Outer half of a toy robot's right forearm: ringed, ending in a boxy hand with a claw. Datum: elbow axis on the seam; y rear, z up, w outward.

- Elbow: the fork's cheeks, 13.2 mm across, leave a gap of 5.2. Its 4.6 boss has two wings out to radius 4.6, each spanning 28 degrees either side of 135 and 315 (from +y toward +z). The forearm bends forward 0 to 90 degrees and must stop there.
- Claw: two lapped jaws, together 4.4 thick about y = 0, on a 3 mm pin along y at z = -40, pushed in from the front and glued to this half. Their tails are 3 wide and reach 6 above the pin. The inner jaw stays fixed; the outer opens 30 degrees, its shoulder rising 3.3 above the pin.
- Inner half: a 2.3 x 8 screw at z = -23.3 and a 2 mm dowel, 2.6 long, at z = -11.5.

The claw holds 10 g. 100,000 a year.

Elbow stops, claw bearing and cover can all be formed in one pull along w, so this is a single ABS moulding without slides.

The elbow end is half a tongue, 2.6 mm thick and 12.7 across, with a 4.8 bore for the boss. Two windows let the wings turn. Each spans 146 degrees: 56 for the wing and 90 for the bend. The 34-degree spokes between them are the stops, so no extra part is needed.

In the hand, half a 3.1 mm bore takes the claw's pin. It is closed at y = 6.6, so the pin can't come out at the back. The jaw slot is 5 mm wide and reaches 3.3 above the pin, because the outer jaw swings out on this side. A rib beside the tails, 1.53 mm from the seam, stops the outer jaw from closing further and the inner one from opening.

Walls are mostly 1.6 mm, with 2.5 at the raised ring above the hand and 1.3 under the two grooves. A boss with a 1.9 pilot takes the screw, and a socket takes the dowel.

The model, in build123d:

```python
"""Right forearm outer."""

import math
from functools import cache
from build123d import *

WALL, RIB = 1.6, 1.1
DRAFT, SKIN_DRAFT, SEAT_DRAFT = 1, 2.2, 0.6
PLAY = 0.2  # between mouldings that run on each other
PILOT_D, CLEAR_D, BOSS_D, WELL_D, TUBE_D, SCREW_SEAT = 1.9, 2.6, 4.6, 4.8, 6.8, 1.5
DOWEL_D, DOWEL_LONG, SOCKET_D = 2, 2.6, 4.2
STUD_Z = -40  # the pincer's axis, under the elbow
ELBOW_RANGE = 90
PINCER_RANGE = 30
ELBOW_D = 13.2
TONGUE_HALF = 2.6
WING_R = 4.6
WING_HALF = 28
WING_ANGLES = (135, 315)
RINGED_FOREARM = [(12.1, -32.2, 0.8), (12.1, -29.2, 0.8), (11.2, -28.7), *((11.2 - dr, z + dz) for z in (-24.4, -22.4) for dr, dz in ((0, -0.35), (0.3, 0), (0, 0.35))), (11.2, -20.3, 0.6), (9.6, -19.5), (10.4, -16, 6), (10.4, -11.5, 4), (4.7, -5.4)]
FOREARM_STEP = [(8.6, -10.4), (11, -10.7), (11, -6), (8, -6)]
FOREARM_VENTS = {"left": (-16.2, -19.2, -22.2), "right": (-11.9, -14.7)}
HAND_BLOCK = [(-44.5, 7.8, 11.1), (-31.2, 7.4, 9.8)]  # z, half depth, half width; it begins inside the forearm's last ring
FOREARM_SCREW, FOREARM_DOWEL = {"left": (0, -18.5), "right": (0, -23.3)}, (0, -11.5)
JAW_HALF = 2.2
JAW_TAIL = (1.5, 6)
STUD_D = 3
X, Y, Z = Vector(1, 0, 0), Vector(0, 1, 0), Vector(0, 0, 1)
LEFT, RIGHT = (Y, Z, X), (Y, Z, -X)
UP = (X, Y, Z)
CUT = Mode.SUBTRACT


def tan(angle):
    return math.tan(math.radians(angle))


def polar(r, angle, centre=(0, 0)):
    return centre[0] + r * math.cos(math.radians(angle)), centre[1] + r * math.sin(math.radians(angle))


def spot(side, u, v, w=0):
    return side[0] * u + side[1] * v + side[2] * w


def sideways(side):
    """The same side, for rows that follow each other along u."""
    return side[1], side[0], side[2]


def rect(u0, u1, v0, v1):
    return [(u0, v0), (u1, v0), (u1, v1), (u0, v1)]


def flipped(points):
    return [(-p[0], *p[1:]) for p in reversed(points)]


def outline(side, points, w=0, r=0, inset=0):
    """A polygon at height w, moved in by inset; its corners have the radius r, or their own third number."""
    flat = [Vector(*p[:2]) for p in points]
    sense = math.copysign(1, sum(a.cross(b).Z for a, b in zip(flat, flat[1:] + flat[:1])))
    bends = []
    for k, p in enumerate(flat):
        a, b = (p - flat[k - 1]).normalized(), (flat[(k + 1) % len(flat)] - p).normalized()
        p += Z.cross(a + b) * (sense * inset / (1 + a.dot(b)))
        radius, turn = points[k][2] if len(points[k]) > 2 else r, math.acos(max(-1, min(1, a.dot(b))))
        if radius:
            radius = max(radius - inset * math.copysign(1, sense * a.cross(b).Z), 0.15)
            leg = radius * math.tan(turn / 2)
            bend = [p - a * leg, p + (b - a).normalized() * (radius / math.cos(turn / 2) - radius), p + b * leg]
        bends.append([spot(side, q.X, q.Y, w) for q in (bend if radius else [p])])
    edges = []
    for here, following in zip(bends, bends[1:] + bends[:1]):
        edges += [Edge.make_three_point_arc(*here)] if len(here) > 1 else []
        edges.append(Edge.make_line(here[-1], following[0]))
    face = Face(Wire(edges))
    return face if face.normal_at().dot(side[2]) > 0 else -face


def disc(side, at, d, w=0):
    normal = side[0].cross(side[1])
    return Face(Wire.make_circle(d / 2, Plane(spot(side, *at, w), side[0], normal if normal.dot(side[2]) > 0 else -normal)))


def sector(side, at, r, start, end, w=0):
    centre, first, middle, last = (spot(side, *polar(radius, angle, at), w) for radius, angle in ((0, 0), (r, start), (r, (start + end) / 2), (r, end)))
    return Face(Wire([Edge.make_line(centre, first), Edge.make_three_point_arc(first, middle, last), Edge.make_line(last, centre)]))


def slab(side, points, w0, w1, r=0, draft=DRAFT, edge=0):
    """An outline drawn from w0 to w1, where it is smaller by the draft and has its edge broken."""
    lean, way = abs(w1 - w0) * tan(draft), math.copysign(1, w1 - w0)
    levels = [(w0, 0), (w1 - way * edge, lean), (w1 - way * edge * 0.3, lean + edge * 0.3), (w1, lean + edge)] if edge else [(w0, 0), (w1, lean)]
    return Solid.make_loft([outline(side, points, w, r, inset).outer_wire() for w, inset in levels], ruled=True)


def turned(side, at, profile):
    """A profile of (radius, w) revolved about the pull."""
    section = outline((side[0], side[2], side[1]), [(at[0] + p[0], *p[1:]) for p in profile], at[1])
    return Solid.revolve(section, 360, Axis(spot(side, *at), side[2]))


def peg(side, at, d, w0, w1, draft=DRAFT, edge=0):
    """A pin, boss or hole of diameter d at w0, drafted toward w1."""
    return turned(side, at, [(0, w0), (d / 2, w0), (d / 2 - abs(w1 - w0) * tan(draft), w1, edge), (0, w1)])


def barrel(side, profile, u=0, angle=180):
    """The half on this side of a profile of (radius, v), listed from low to high, revolved about a line in the parting plane. Its ledges are coned for draft."""
    points = [(0, profile[0][1]), *profile, (0, profile[-1][1])]
    coned = [list(p) for p in points]
    for k, (a, b) in enumerate(zip(points, points[1:])):
        if a[1] == b[1]:
            coned[k + (b[0] > a[0])][1] += (b[0] - a[0]) * tan(SKIN_DRAFT)
    section = outline(side, [(u + p[0], *p[1:]) for p in coned])
    return Solid.revolve(section, angle, Axis(spot(side, u, 0), side[0].cross(side[2])))


def rod(side, d, v0, v1, u=0, angle=180):
    """Half a round pin or hole that lies in the parting plane."""
    return barrel(side, [(d / 2, v0), (d / 2, v1)], u, angle)


def facets(side, rows, r=0, wall=0, tilts=(SKIN_DRAFT, -SKIN_DRAFT)):
    """Half a faceted body through rows (v, u0, u1, height, corner0, corner1); a corner is the (u, w) that its bevel takes off."""
    wires = []
    for v, u0, u1, high, (du0, dw0), (du1, dw1) in rows:
        tilt = tilts[0] + (tilts[1] - tilts[0]) * (v - rows[0][0]) / (rows[-1][0] - rows[0][0])
        u0, u1, high, lean = u0 + wall, u1 - wall, high - wall, tan(SKIN_DRAFT)
        du0, dw0, du1, dw1 = (max(d - 0.6 * wall, 1) for d in (du0, dw0, du1, dw1))
        points = [(u0, 0, 0), (u0 + (high - dw0) * lean, high - dw0), (u0 + du0, high), (u1 - du1, high), (u1 - (high - dw1) * lean, high - dw1), (u1, 0, 0)]
        wires.append(outline((side[0], side[2] + side[1] * tan(tilt), side[1]), points, v, r).outer_wire())
    return Solid.make_loft(wires, ruled=True)


def screw_wells(side, spots, seat=SCREW_SEAT):
    add([peg(side, at, WELL_D, seat, 30, -SEAT_DRAFT) for at in spots], mode=CUT)


def screw_tubes(side, spots, seat=SCREW_SEAT):
    add([peg(side, at, TUBE_D, -1, 30, -SEAT_DRAFT) for at in spots], mode=CUT)
    add([peg(side, at, CLEAR_D, 0, seat + 1, 0) for at in spots])


def bosses(side, spots, deep, tip=0, d=BOSS_D, hole=PILOT_D, draft=SEAT_DRAFT):
    add([peg(side, at, d, tip or -1, 30, -SEAT_DRAFT) for at in spots], mode=CUT)
    add([peg(side, at, hole, max(tip - 0.5, 0), deep, draft) for at in spots])


def dowels(side, spots, d=DOWEL_D):
    add([peg(side, at, d, 0, -DOWEL_LONG, 0, 0.4) for at in spots])


def dowel_posts(side, spots):
    add([peg(side, at, DOWEL_D + 0.8, -1, 30, -SEAT_DRAFT) for at in spots], mode=CUT)


def dowel_sockets(side, spots, deep):
    bosses(side, spots, deep, d=SOCKET_D, hole=DOWEL_D + 0.15)


def mirrored(points):
    return [points, flipped(points)]


def elbow_tongue(side, arm, inner):
    """Half the tongue that the fork grips, with the windows in which the wings of the boss run."""
    add(peg(side, (0, 0), ELBOW_D + 0.6, TONGUE_HALF, 20, -DRAFT), mode=CUT)
    extrude(disc(side, (0, 0), ELBOW_D - 0.5), TONGUE_HALF)
    add(peg(side, (0, 0), BOSS_D + PLAY, 0, 4, 0), mode=CUT)
    for a in WING_ANGLES:
        extrude(sector(side, (0, 0), WING_R + PLAY, a - WING_HALF, a + WING_HALF + ELBOW_RANGE), TONGUE_HALF, side[2], mode=CUT)
    if inner:
        screw_wells(side, [FOREARM_SCREW[arm]])
        dowels(side, [FOREARM_DOWEL])


def forearm_fittings(side, arm, inner):
    add(peg(side, (0, 0), ELBOW_D + 3.2, -1, 20, -DRAFT), mode=CUT)
    if inner:
        screw_tubes(side, [FOREARM_SCREW[arm]])
        dowel_posts(side, [FOREARM_DOWEL])
    else:
        bosses(side, [FOREARM_SCREW[arm]], 8.3)
        dowel_sockets(side, [FOREARM_DOWEL], 7)


def hand_block(side, wall=0):
    return facets(side, [(z + wall, -y, y, x, (3.2, 4.5), (3.2, 4.5)) for z, y, x in HAND_BLOCK], 1, wall, (1, -1))


@cache
def right_forearm_skin(side):
    with BuildPart() as skin:
        add(barrel(side, RINGED_FOREARM))
        add(turned(UP, (0, 0), FOREARM_STEP), mode=CUT)
        add(hand_block(side))
        add([slab(side, points, 0, 4.6, 0.5, 2) for points in mirrored([(4, -46), (8.5, -46), (8.1, -33), (4, -33)])])  # tongues that carry the stud
        if side is LEFT:
            add([slab(side, points, 3.6, 14, 0.2, -4) - barrel(side, [(9.7, -17), (9.7, -8)]) for z in FOREARM_VENTS["right"] for points in mirrored(rect(6.6, 11, z - 0.5, z + 0.5))], mode=CUT)  # vents
        elbow_tongue(side, "right", side is LEFT)
    return skin.part


@cache
def right_forearm_room(side):
    slot, (tail_x, tail_z) = JAW_HALF + 0.15, JAW_TAIL
    swung = tail_x * math.cos(math.radians(PINCER_RANGE)) + tail_z * math.sin(math.radians(PINCER_RANGE))
    with BuildPart() as room:
        add(barrel(side, [(9.6, -30.6), (9.6, -21.5), (8, -20.5), (8.8, -16, 5), (8.8, -12.2, 3), (4, -7)]))
        add(hand_block(side, WALL))
        add([slab(side, points, -1, 14, 0, -SEAT_DRAFT) for points in mirrored(rect(slot + 0.1, slot + 0.1 + RIB, -45, STUD_Z + 3.5))], mode=CUT)  # walls beside the jaws
        add(slab(side, rect(-slot - 0.15, slot + 0.15, -48, STUD_Z + (3.3 if side is RIGHT else -2)), 0, 14, 0, SEAT_DRAFT))
        stops = [(-slot, -0.15, tail_x), (-0.5, slot, swung)] if side is LEFT else [(-slot, slot, tail_x)]
        add([slab(side, rect(y0, y1, STUD_Z + 3.9, STUD_Z + tail_z - 0.3), tip + 0.03, 14, 0, -SEAT_DRAFT) for y0, y1, tip in stops], mode=CUT)  # hold and stop the jaws' tails
        add(rod(sideways(side), STUD_D + 0.1, -10, 6.6, STUD_Z))
        forearm_fittings(side, "right", side is LEFT)
    return room.part


skin = right_forearm_skin(RIGHT)
room = right_forearm_room(RIGHT)

with BuildPart() as part:
    add(skin)
    add(room, mode=CUT)

result = part.part
```
